A drone's electronics sit under a flat lid. A 17 mm square opening in it lets a service lead reach the autopilot, and it needs a closure for flight.

- Lid: 1.5 mm thick, with 3 mm corner radii on the opening.
- Four M2.5 nuts are already set in the lid on a 22 mm square round the opening's centre. The screws are 5 mm long with 4.7 mm heads.
- A lid screw's head comes within 16 mm of that centre on one side.
- It keeps out dust and grass under the rotors' downwash, with no other load.
- It mustn't screen the aerials nearby.
- 100 a year, at very little cost.

With no load to speak of, this can be the simplest plate that covers the hole and reaches the nuts. I rout it from 1.5 mm phenolic laminate, which is cheap and lets radio signals through.

It is 28 mm square. That overlaps the opening by 5.5 mm all round and leaves 3 mm from each screw's centre to the edge, so the 4.7 mm heads sit wholly on the plate. Its edge lies 14 mm from the centre and clears the neighbouring screw head by 2 mm.

The four holes are 2.7 mm, for M2.5 with some play. At 1.5 mm thick, hatch and lid together take 3 mm of the 5 mm screws and leave 2 mm for the nuts. The corners are rounded to 3 mm.

The part in CadQuery (millimetres):

```python
"""Hatch."""

import cadquery as cq

CLEAR = {2: 2.2, 2.5: 2.7, 3: 3.2, 4: 4.2}
LID_T = 1.5
HATCH_W = 28
HATCH_SCREWS = 22


def grid(width, depth):
    return [(x * width / 2, y * depth / 2) for x in (-1, 1) for y in (-1, 1)]


hatch = (
    cq.Workplane("XY")
    .box(HATCH_W, HATCH_W, LID_T, centered=(True, True, False))
    .edges("|Z")
    .fillet(3)
    .faces(">Z")
    .workplane(origin=(0, 0, LID_T))
    .pushPoints(grid(HATCH_SCREWS, HATCH_SCREWS))
    .hole(CLEAR[2.5])
)

result = hatch
```
